- Fork at the end of a robot's forearm. It carries the tilting hand and an oil bath with mitre gears.
- Datum: where the tilt axis crosses the forearm's axis.
- Forearm flange: 235 mm behind, 128 mm across, pilot 64 mm, eight M8 on a 106 mm circle.
- Hand: 72 mm wide between the fork's cheeks, tilts ±120°, and sweeps back to 66 mm behind the datum.
- Outer side faces at ±58 mm. On the tilt axis: a reducer (pilot 80 mm, eight M4 on 90 mm) on one side, a bearing sleeve (54 mm, four M4 on 63 mm) on the other. Two more such sleeves face each other 120 mm behind.
- Each outer side face also takes a cover on five M4, and a belt's tension roller on one M6, 65 mm behind the datum and 20 mm off mid-height.
- A bearing 10 × 19 × 5 sits on the forearm's axis, 85 to 90 mm behind. A sealing cap 19 × 4 closes its bore toward the hand.
- Load: 20 kg held 215 mm ahead of the datum; peak tilt torque 96 Nm.
- Coolant spray. 150 a year.

A closed oil room inside a fork calls for a casting, and 150 a year suits sand with one core. Faces that are milled carry 3 mm of stock, the front bearing's boss 2 mm, and the body is milled from four sides.

Load is mild: at the flange 96 + 196 N × 0.235 m = 142 Nm. Fits decide the material. Round a steel reducer, an aluminium bore of 80 mm would open by about 0.035 mm over 40 K; ductile iron follows the steel.

At mid-height the cheeks' inner faces are 38.5 mm from the middle, which leaves the hand 2.5 mm on each side; draft widens the gap toward the rims. Each cheek is then 17.7 to 19.5 mm thick, so M4 threads 12 mm deep end inside the metal. The outline is R68 round the tilt axis and R52 round the rear sleeves.

The front bearing's boss ends 76 mm behind the datum, 10 mm clear of the hand's sweep. Its seat is 18.99 mm, a light press. M10 plugs above and below, 193 mm behind, fill and drain the bath.

CAD program (CadQuery, mm):

```python
"""Wrist body."""

import math
import cadquery as cq

FORE_LENGTH = 795
STOCK = 3  # on the machined faces of castings
LEAD = 0.5  # lead-in chamfers
PRESS = 0.01
MARK_D = 3.5  # zero marks, which stand in line across a joint when its angle is 0
FORE_FRONT = 560
WRIST_D = 128
WRIST_PILOT = 64
WRIST_BACK, CROSS_X, CHEEK_IN, CHEEK_OUT = FORE_FRONT - FORE_LENGTH, -120, 38.5, 58
CHEEK_R = 68
CHEEK_BACK_R = 52
TILT_HALF = 36
SLEEVE_D = 54
FRONT_BEARING_X, FORK_BOSS = 705, -76
TENSIONER_AT = (-68, 20)
TENSIONER_THROW = 3
PITCH = {3: 0.5, 4: 0.7, 5: 0.8, 6: 1, 8: 1.25, 10: 1.5, 12: 1.75, 16: 2, 20: 2.5}
WAYS = {"+X": (1, 0, 0), "-X": (-1, 0, 0), "+Y": (0, 1, 0), "-Y": (0, -1, 0), "+Z": (0, 0, 1), "-Z": (0, 0, -1)}


def facing(way, x=0, y=0, z=0):
    """A workplane whose z looks that way."""
    return cq.Workplane(cq.Plane((x, y, z), (0, 1, 0) if "X" in way else (1, 0, 0), WAYS[way]))


CHEEKS = (("+Y", CHEEK_OUT), ("-Y", -CHEEK_OUT))
WRIST_PLUGS = (("+Z", 65), ("-Z", -65))
TENSIONER_SCREW = (TENSIONER_AT[0] + TENSIONER_THROW, TENSIONER_AT[1])
CHEEK_SCREWS = [(-150, -30), (-150, 30), (-56, -50), (-56, 50), (59, 0)]


def turned(profile, places):
    """Revolves (diameter, height) points about the z of each place."""
    solid = (
        cq.Workplane("XZ")
        .polyline([(d / 2, h) for d, h in profile])
        .close()
        .revolve(360, (0, 0, 0), (0, 1, 0))
        .val()
    )
    return places.eachpoint(lambda loc: solid.moved(loc), True)


def drilled(seat, d, depth, above=0):
    return seat.workplane(offset=-depth).circle(d / 2).extrude(depth + above)


def bored(seat, d, depth, lead=LEAD):
    return turned([(0, 0), (d + 2 * lead, 0), (d, -lead), (d, -depth), (0, -depth)], seat)


def tap_drill(m):
    return round(m - PITCH[m] + 0.01, 1)


def tapped(places, m, depth):
    """Tapped holes that end in the drill's point."""
    drill, deep = tap_drill(m), depth + 2.5 * PITCH[m]
    return turned([(0, 0), (m, 0), (m, -depth), (drill, -depth), (drill, -deep), (0, -deep - 0.18 * drill)], places)


def tight(d):
    return round(d - PRESS, 2)


def cheek_outline(seat, inset=0):
    """Two circles, about the rear sleeves and about the tilt axis, and their tangents."""
    front, back = CHEEK_R - inset, CHEEK_BACK_R - inset
    angle = math.acos((front - back) / CROSS_X)
    ax, ay = front * math.cos(angle), front * math.sin(angle)
    bx, by = CROSS_X + back * math.cos(angle), back * math.sin(angle)
    return (
        seat.moveTo(ax, -ay)
        .threePointArc((front, 0), (ax, ay))
        .lineTo(bx, by)
        .threePointArc((CROSS_X - back, 0), (bx, -by))
        .close()
    )


def wrist_shape():
    side = CHEEK_OUT + STOCK
    section = (
        cq.Workplane("YZ", origin=(-200, 0, 0))
        .polyline([(side + 2, 0), (side, 75), (-side, 75), (-side - 2, 0), (-side, -75), (side, -75)])
        .close()
        .extrude(300)
    )
    barrel = turned(
        [(0, WRIST_BACK - STOCK), (WRIST_D, WRIST_BACK - STOCK), (WRIST_D + 4, -170), (WRIST_D + 4, -125), (WRIST_D - 20, -70), (0, -70)],
        facing("+X"),
    )
    fork = [
        cq.Wire.makePolygon([(x, -y, z), (100, -y, z), (100, y, z), (x, y, z)], close=True)
        for x, y, z in ((-104, CHEEK_IN + 2, -75), (-87, CHEEK_IN + 1, -35), (-85, CHEEK_IN, 0), (-87, CHEEK_IN + 1, 35), (-104, CHEEK_IN + 2, 75))
    ]
    boss = turned([(0, -14), (34, -14), (28, 2), (0, 2)], facing("+X", FORK_BOSS))
    return (
        cheek_outline(facing("+Y"))
        .extrude(side + 2, both=True)
        .intersect(section)
        .union(barrel)
        .cut(cq.Workplane(obj=cq.Solid.makeLoft(fork, True)))
        .union(boss)
    )


def wrist_core():
    core = turned(
        [(0, WRIST_BACK - 45), (58, WRIST_BACK - 45), (58, -214), (96, -200), (96, -186), (58, -168), (58, -96), (52, -93), (0, -93)],
        facing("+X"),
    )
    return core.union(facing("+Y", CROSS_X).circle((SLEEVE_D - 6) / 2).extrude(100, both=True))


back = facing("-X", WRIST_BACK)
wrist = (
    wrist_shape()
    .cut(wrist_core())
    .cut(back.circle(WRIST_D).extrude(2 * STOCK))
    .cut(bored(back, WRIST_PILOT, 10))
    .cut(tapped(back.polarArray(106 / 2, 22.5, 360, 8), 8, 18))
)

for way, y in CHEEKS:
    cheek = facing(way, y=y)
    sleeve = facing(way, CROSS_X, y)
    wrist = (
        wrist.cut(cheek_outline(cheek, -1).extrude(12))
        .cut(bored(sleeve, SLEEVE_D, CHEEK_OUT - 8))
        .cut(tapped(cheek.pushPoints(CHEEK_SCREWS), 4, 10))
        .cut(tapped(cheek.pushPoints([TENSIONER_SCREW]), 6, 12))
        .cut(tapped(sleeve.polarArray(63 / 2, 45, 360, 4), 4, 12))
    )

reducer_seat = facing("+Y", y=CHEEK_OUT)
tilt_seat = facing("-Y", y=-CHEEK_OUT)
wrist = (
    wrist.cut(bored(reducer_seat, 80, CHEEK_OUT - TILT_HALF))
    .cut(bored(tilt_seat, SLEEVE_D, CHEEK_OUT - TILT_HALF))
    .cut(tapped(tilt_seat.polarArray(63 / 2, 45, 360, 4), 4, 12))
    .cut(tapped(reducer_seat.polarArray(90 / 2, 22.5, 360, 8), 4, 12))
)

fork_seat = facing("+X", FORK_BOSS)
wrist = (
    wrist.cut(drilled(fork_seat, 40, 0, 3))
    .cut(bored(fork_seat, tight(19), FORE_LENGTH + FORK_BOSS - FRONT_BEARING_X))  # bearing 6800
    .cut(drilled(fork_seat, 16.5, 20))
)

for way, z in WRIST_PLUGS:
    wrist = wrist.cut(drilled(facing(way, -193, 0, z), 10, 20, 3))

wrist = wrist.cut(drilled(facing("+Z", 0, CHEEK_IN + 7, CHEEK_R), MARK_D, 1.5, 3))

result = wrist
```
